This double gear is the middle step of the train that drives each wheel of a robot vacuum cleaner. 200,000 are needed a year.

Datum: the inboard face of its room, on the axis of a fixed 3 mm steel pin. The room is 10.1 mm long.

- Driven by an acetal pinion: 12 teeth, module 0.7, 20°, shift +0.3, 20.3 mm away, from 4.15 to 9.95 mm.
- Drives an acetal wheel: 46 teeth, same module, shift −0.3, 20.3 mm away on the other side, from 0.15 to 5.55 mm.
- That wheel's shaft, 4 mm thick, runs on past the whole room.
- The driven wheel turns at up to 160 rpm, with 0.3 N m rated and 0.75 N m at peak.
- Closed case, greased, household temperatures.

Both partners are acetal, so I make this gear of nylon: unlike plastics wear less on each other than like ones.

The centre distances fix 46 teeth for the input and 12 for the output. At the 0.75 N m peak the output teeth carry 750/16.1 = 47 N. Over 5.4 mm of shared width, with a form factor of 0.3, that is about 41 MPa. Damp nylon has little beyond that, so the peak must stay short and be tested; rated load gives about 16 MPa.

The input wheel is 4 mm wide and starts 0.4 mm beyond the driven wheel's face. It clears the shaft by 1.7 mm. Its web is sunk to 1.8 mm, so that it cools evenly with the rim and stays round.

The gear is 9.8 mm long, which leaves 0.3 mm of end play. Two core pins meet in the middle of the bore, which is 3.08 mm there and opens toward both ends.

The model, in CadQuery:

```python
"""Second gear. z = 0 is the input wheel's outboard face, 9.95 mm from the brief's datum, and z runs inboard."""

import math
import cadquery as cq

DRAFT = 0.6  # degrees, on moulded walls
LEAN = math.tan(math.radians(DRAFT))
SMALL, LARGE, SHIFT = 12, 46, 0.3  # teeth of every stage, and the pinion's profile shift
COARSE = 0.7  # module
LEAD_IN = 0.3


def polar(r, angle):
    return r * math.cos(math.radians(angle)), r * math.sin(math.radians(angle))


def spun(profile):
    """Revolves a half section (r, z) about the upright axis."""
    return cq.Workplane("XZ").polyline(profile).close().revolve(360, (0, 0), (0, 1))


def teeth(module, count, z=0):
    """Involute outline, 20 degrees. A pinion has a tooth on x, a wheel a gap."""
    pinion, alpha = count == SMALL, math.radians(20)
    shift, thinner = (SHIFT, 0.03) if pinion else (-SHIFT, 0.13)
    pitch = module * count / 2
    base = pitch * math.cos(alpha)
    root = pitch + module * (shift - 1.25)
    tip = pitch + module * (shift + (0.9 if pinion else 1))

    def half(r):
        roll = math.acos(min(base / r, 1))
        thick = (math.pi / 2 + 2 * shift * math.tan(alpha) - thinner) / count
        return math.degrees(thick + math.tan(alpha) - alpha - math.tan(roll) + roll)

    step, mid = 360 / count, (base + tip) / 2
    first = 0 if pinion else step / 2
    outline = cq.Workplane("XY", origin=(0, 0, z)).moveTo(*polar(base, first - half(base)))
    for k in range(count):
        middle = first + step * k
        outline = (
            outline.threePointArc(polar(mid, middle - half(mid)), polar(tip, middle - half(tip)))
            .lineTo(*polar(tip, middle + half(tip)))
            .threePointArc(polar(mid, middle + half(mid)), polar(base, middle + half(base)))
            .lineTo(*polar(root, middle + half(base)))
            .lineTo(*polar(root, middle + step - half(base)))
            .lineTo(*polar(base, middle + step - half(base)))
        )
    return outline.close()


def wheel_blank(module, width, hub):
    """A large wheel on z = 0 with a sunk web."""
    rim = module * (LARGE / 2 - SHIFT - 1.25) - 1.6
    wheel = teeth(module, LARGE).extrude(width)
    sunk = (width - 1.8) / 2
    for face, way in ((0, 1), (width, -1)):
        floor = face + way * sunk
        wheel = wheel.cut(spun([(hub, face), (rim, face), (rim - 0.2, floor), (hub + 0.2, floor)]))
    return wheel


module = COARSE
width = 4
pinion_module = COARSE
length = 9.8
pin = 3  # diameter

gear = wheel_blank(module, width, pinion_module * (SMALL / 2 + 1.5))
gear = gear.union(teeth(pinion_module, SMALL, width).extrude(length - width))

waist = pin / 2 + 0.04  # two drafted core pins meet in the middle
mouth = waist + length * LEAN / 2
bore = spun(
    [
        (0, 0),
        (mouth + LEAD_IN, 0),
        (mouth, LEAD_IN),
        (waist, length / 2),
        (mouth, length - LEAD_IN),
        (mouth + LEAD_IN, length),
        (0, length),
    ]
)

result = gear.cut(bore)
```
